Job: keep dirt off the wear rings of a mover that slides on a polished stainless tube at up to 400 mm/s. One scraper sits at each end of the mover, so we need 3,000 a year.

The tube is 7 mm outside. Its ends taper to 6.7 mm, and the mover is pushed on over them. The scraper sits in a pocket 9.1 mm in diameter and 1.3 mm long, from the pocket's floor to a steel end plate. The plate is 0.9 mm thick with an 8 mm hole; nothing may stand out beyond it. The scraper should also press lightly between floor and plate, to take up play in the parts behind it.

It holds no air pressure. Drag must be low, as the whole slide has 4 N for all its seals. Ambient is -10 to 60 °C, with a little grease.

It has a thick heel to hold and a thin lip to wipe, compression-moulded together in nitrile. The mould parts at the heel, so no flash lies on the lip.

The heel is 8.8 mm across, too large to pass the plate's 8 mm hole. It is 1.5 mm long in a pocket of 1.3 mm, so it is squeezed by 0.2 mm. There is free space round it and inside it for the rubber to move into.

The lip is 0.6 mm long and stays within the plate's thickness. It thins from 0.3 to 0.25 mm, and its free bore of 6.8 mm stretches by 0.2 mm on the tube. That is a light grip from a thin section, which keeps drag down. The tube's 6.7 mm end enters the lip before it has to stretch.

CAD program (CadQuery, mm):

```python
"""Tube scraper. A ring with a thin lip at its outer end, which the tube stretches."""

import cadquery as cq

HEEL, HEEL_L = (8.8, 7.3), 1.5  # the tube scraper's ring: outside, bore
LIP_ROOT, LIP_TIP, LIP_L = (7.7, 7.1), (7.3, 6.8), 0.6  # its lip: outside, bore


def revolved(corners):
    """A round piece about Z, from the (diameter, z) corners of half its section."""
    return (
        cq.Workplane("XZ")
        .polyline([(d / 2, z) for d, z in corners])
        .close()
        .revolve(360, (0, 0), (0, 1))
    )


tip = HEEL_L + LIP_L
result = revolved([(HEEL[1], 0), (HEEL[0], 0), (HEEL[0], HEEL_L), (LIP_ROOT[0], HEEL_L), (LIP_TIP[0], tip), (LIP_TIP[1], tip), (LIP_ROOT[1], HEEL_L)])
```
